One upright plate carries everything on a track's sprocket axis. Please design it; we need 50 a year.

Datum is the sprocket's axis, y rearward, z up. On the inboard face sits a reducer with motor and brake, 27 kg. From z = −103 down, its round foot and the brake's cover, 146 mm across and centred at y = 90, stand up to 8 mm outboard past that face. On the outboard face sits a bearing housing with a 156 mm flange and a 95 mm pilot, 4 mm deep. Four M10 screws on a 130 mm circle, at 45° to the vertical, go through housing and plate into the reducer.

The plate is welded to the end of a 63.5 mm square arm, centred at y = −129, z = −157, and to a 63.5 mm square post standing on that arm up to z = 70. Both are outboard.

The belt pulls the sprocket with up to 4.6 kN forward and 3.3 kN down, 118 mm outboard of the plate. Peak torque is 385 N m.

The overhung belt pull tries to bend the plate in the 19 mm strip between the housing's flange and the post. 4.6 kN × 118 mm is 543 N m. If only the flange's 156 mm of height resists it, a 12 mm plate sees 145 MPa, plus 52 MPa of shear from the downward pull. At 8 mm the two, 326 and 117 MPa, would pass the yield of S355, so I stay with 12 mm in that steel.

The outline follows the neighbours. It reaches 85 mm above and behind the axis to back the flange. In front and below it stands 6 and 8 mm proud of the arm, which leaves a ledge for the fillet welds. The lower rear corner carries nothing and is cut away on a slope, which clears the reducer's foot and the brake's cover by 21 mm; a square corner would hit them. Corners are rounded to 12 mm.

The centre hole is 95.4 mm, so the housing's pilot drops in. Outline and centre hole are laser-cut; the four 11 mm screw holes are drilled in a jig. The plate is painted after welding.

The model, in CadQuery:

```python
"""Drive plate. Origin: the sprocket's axis."""

import math
import cadquery as cq


def polar(radius, angle):
    return radius * math.cos(math.radians(angle)), radius * math.sin(math.radians(angle))


def ring(diameter, count, start=0):
    """Spots evenly spaced on a bolt circle."""
    return [polar(diameter / 2, start + 360 * k / count) for k in range(count)]


FRAME = 63.5
CLEAR = {3: 3.4, 4: 4.5, 5: 5.5, 6: 6.6, 8: 9, 10: 11, 12: 13, 16: 16.5}  # clearance holes
FRAME_TOP = 400
FRAME_BOTTOM = FRAME_TOP - FRAME
CARCASS = 16
BELT_PITCH = 60
TEETH = 12
SPROCKET = (612, 525, round(TEETH * BELT_PITCH / math.tau - CARCASS / 2, 1))
TOP_BEAM_Y = (-400, 515)
REDUCER_BOLTS = ring(130, 4, 45)
DRIVE_PLATE_T = 12
DRIVE_PLATE_R = 85
DRIVE_ARM_Y = TOP_BEAM_Y[1] - FRAME / 2
HOUSING_PILOT = (95, 4)

front, foot = DRIVE_ARM_Y - FRAME / 2 - 6 - SPROCKET[0], FRAME_BOTTOM - 8 - SPROCKET[1]
r = DRIVE_PLATE_R
plate = (
    cq.Workplane("YZ")
    .polyline([(front, foot), (front + FRAME + 20, foot), (r, -50), (r, r), (front, r)])
    .close()
    .extrude(DRIVE_PLATE_T / 2, both=True)
    .edges("|X")
    .fillet(12)
    .pushPoints([(0, 0)])
    .circle((HOUSING_PILOT[0] + 0.4) / 2)
    .cutThruAll()
    .pushPoints(REDUCER_BOLTS)
    .circle(CLEAR[10] / 2)
    .cutThruAll()
)

result = plate
```
